Behind a robot's shoulder a 36 mm hose rises to a motor. It needs a fixed point on the turret below. The lower of two M8 threads in the turret's flat side face is the datum; x runs forward and z up.

- The second thread is at x = 20, z = 54 mm.
- The hose's centre passes x = −144, z = 289 mm, climbing forward at 29°. It runs on the turret's side of the part, beyond the end of the casting.
- It is held by a bought clip with one M8 screw, 30 mm below the hose's centre line and square to it.
- Hose and leads pull with up to 60 N in any direction when the robot stops hard.
- Oil mist and paint-shop dust are normal. The quantity is 100 a year.

The hose's fixed point lies some 290 mm from the nearer screw, and everything sits in one plane, so a flat plate does the job without a bend. I cut it by laser from 5 mm S235 and paint it.

Two 9 mm holes match the turret's threads. The M8 thread for the clip is tapped straight into the plate, at x = −129.5, z = 263 mm; 5 mm gives it four pitches, enough for 60 N, and no nut is needed behind.

The outline stays broad from the screws up to the clip. A sideways pull bends it most along the line through both screws, 235 mm from the hose's centre. There it is about 123 mm wide, 105 without the holes, which gives 60 × 235 / (105 × 25 / 6) = 32 MPa; S235 yields at 235. The corners are rounded to 10 mm, as people reach past them.

CAD program (CadQuery, mm):

```python
"""Harness plate, drawn flat: x runs forward, and y is the brief's z. The datum, the lower screw's hole, lies at x = 106, y = 366. The face at z = 5 lies on the turret."""

import math
import cadquery as cq

CLEARANCE = {3: 3.4, 4: 4.5, 5: 5.5, 6: 6.6, 8: 9, 10: 11, 12: 13.5, 16: 17.5, 20: 22}


def polar(radius, degrees):
    return radius * math.cos(math.radians(degrees)), radius * math.sin(math.radians(degrees))


HARNESS_SCREWS = [(106, 366), (126, 420)]
HOSE_D = 36
CLIP_TAB = 12
HARNESS_PLATE, HARNESS_THICK = [(142, 348), (142, 715), (85, 712), (-40, 660), (-150, 570), (-150, 470), (60, 348)], 5          # on the turret's far side; x, z
HARNESS_CLIP_AT, HARNESS_CLIP_ANGLE = (-38, 655), 29
HARNESS_CLIP = cq.Vector(*HARNESS_CLIP_AT) + cq.Vector(*polar(HOSE_D / 2 + CLIP_TAB, HARNESS_CLIP_ANGLE - 90))

plate = (
    cq.Workplane("XY")
    .polyline(HARNESS_PLATE).close()
    .extrude(HARNESS_THICK)
    .edges("|Z").fillet(10)
    .faces(">Z").workplane(origin=(0, 0, HARNESS_THICK))
    .pushPoints(HARNESS_SCREWS).hole(CLEARANCE[8])
    .faces(">Z").workplane(origin=(0, 0, HARNESS_THICK))
    .pushPoints([(HARNESS_CLIP.x, HARNESS_CLIP.y)]).hole(8)
)

result = plate
```
